Every link and wing pivot of a lifting and folding bed turns in one of these parts, which is welded across a link or a pair of lugs. It sits in 40 mm holes, through either a tube 60 mm wide or two plates whose outer faces are 56 mm apart. It holds two flanged bushes, 23 mm outside and 20 mm long under a 1.5 mm flange, on a 20 mm pin in a fork 80 mm wide inside; shims fill what is left. The worst pivot carries 15 kN and turns through 100 degrees now and then, in dust and rain. At ten to a machine, 120 are needed a year.

Length comes first. At 70 mm, plus two bush flanges, the joint takes 73 of the fork's 80 mm. The other 7 mm absorb welding errors and are filled with shims. The sleeve also stands 5 mm out of each side of the tube, and 7 mm out of the plates, so there is a ledge for a fillet weld.

It is turned from S355 bar, which welds without preheating at this size. The outside is 39.9 mm, to slip into its hole. The model shows the finished bore of 23 mm, which leaves a wall of 8.5 mm. The weld pulls the bore, and one already at size would leave nothing to ream, so the sleeve is turned with a bore of 22.5 mm and reamed to 23 H7 after it is welded in.

The two bushes share 15 kN over 2 × 20 × 20 mm, or 19 MPa. Each mouth has a 1.7 mm chamfer to clear the radius under a bush's flange.

The model, in CadQuery:

```python
"""Pivot sleeve."""

import cadquery as cq

BUSH_D = 23
SLEEVE_D = 40
SLEEVE_L = 70

SLEEVE_OUTSIDE = [(SLEEVE_D / 2 - 1, -SLEEVE_L / 2), (SLEEVE_D / 2 - 0.05, 1 - SLEEVE_L / 2), (SLEEVE_D / 2 - 0.05, SLEEVE_L / 2 - 1), (SLEEVE_D / 2 - 1, SLEEVE_L / 2)]
SLEEVE_MOUTH = 1.7  # clears the radius under a bush's flange

sleeve = (
    cq.Workplane("XZ")
    .polyline([
        (BUSH_D / 2, SLEEVE_MOUTH - SLEEVE_L / 2),
        (BUSH_D / 2 + SLEEVE_MOUTH, -SLEEVE_L / 2),
        *SLEEVE_OUTSIDE,
        (BUSH_D / 2 + SLEEVE_MOUTH, SLEEVE_L / 2),
        (BUSH_D / 2, SLEEVE_L / 2 - SLEEVE_MOUTH),
    ])
    .close()
    .revolve(360, (0, 0, 0), (0, 1, 0))
)

result = sleeve
```
